At each side of a robot's tail, a charging contact (29 V, 10 A), an ultrasonic sensor and a beacon receiver must be held in line with holes in the rear cover and insulated from the steel chassis, and the cover itself needs a screw point there. From the top of the floor plate and the cover's flat inner face, the contact's 8 mm knurled shank, 18.5 mm long with a terminal screwed to its end, sits at 32 mm height, the cover's M4 screw at 56, and the two sensors, with bodies 14 mm across and 16 mm long, at 76 and 103, all on one upright line; two M4 screws come up through the plate 14 mm apart and 11.5 mm in from the cover. The battery leaves 15 mm beside that line, and the yearly need is 400.

A plain block does all of this if it insulates, so I saw it from black ABS bar, 26 × 18 × 117 mm, and drill it in a jig. A moulded part would save little at 400 a year and would need a tool.

The front face lies flat on the cover, and every bore for contact and sensors goes straight through from it. The depth of 18 mm is set by the contact: its shank is 0.5 mm longer, so the terminal is clamped on brass and the screw does not squeeze plastic. The 8 mm bore grips the knurl as a press fit. The 14 mm bores locate the sensors, which are bonded in.

ABS threads would wear as the cover comes off for service. The screw points are therefore 5 mm holes for heat-set M4 inserts, one in the face and two in the foot.

CAD program (build123d, mm):

```python
"""Contact holder. Its face, at y = 0, lies against the rear panel."""

from build123d import *

WALL = 2.5  # formed covers
GROUND = 22  # clearance under covers and floor plate
POCKET_Y = 250
INSERT_D, INSERT_L = 5, 8  # heat-set, M4
SONAR_D = 14
FLOOR_T = 6
HOLDER_W = 26
HOLDER_D = 18
HOLDER_H = 117
HOLDER_PITCH = 14
HOLDER_SCREW_Y = 236
REAR_SONAR_Z, BEACON_Z = 104, 131  # each holder has an ultrasonic sensor and a receiver for the dock's beacon
CONTACT_Z = 60
CONTACT_BORE = 8
HOLDER_SCREW_Z = 84
FLOOR_TOP = GROUND + FLOOR_T
SIDES = (-1, 1)
UP = (0, 0, 1)
DOWN = (0, 0, -1)
BACK = (0, 1, 0)


def at(point, way=UP, x=None):
    """A place whose z axis points the given way."""
    return Location(Plane(point, x or ((1, 0, 0) if abs(Vector(way).X) < 0.5 else Vector(UP).cross(Vector(way))), way))


with BuildPart() as holder:
    Box(HOLDER_W, HOLDER_D, HOLDER_H, align=(Align.CENTER, Align.MAX, Align.MIN))
    with Locations(at((0, 0, CONTACT_Z - FLOOR_TOP), BACK)):
        Hole(CONTACT_BORE / 2)
    with Locations(*[at((0, 0, z - FLOOR_TOP), BACK) for z in (REAR_SONAR_Z, BEACON_Z)]):
        Hole(SONAR_D / 2)
    with Locations(at((0, 0, HOLDER_SCREW_Z - FLOOR_TOP), BACK)):
        Hole(INSERT_D / 2)
    with Locations(*[at((s * HOLDER_PITCH / 2, HOLDER_SCREW_Y - POCKET_Y + WALL, 0), DOWN) for s in SIDES]):
        Hole(INSERT_D / 2, INSERT_L + 4)

result = holder.part
```
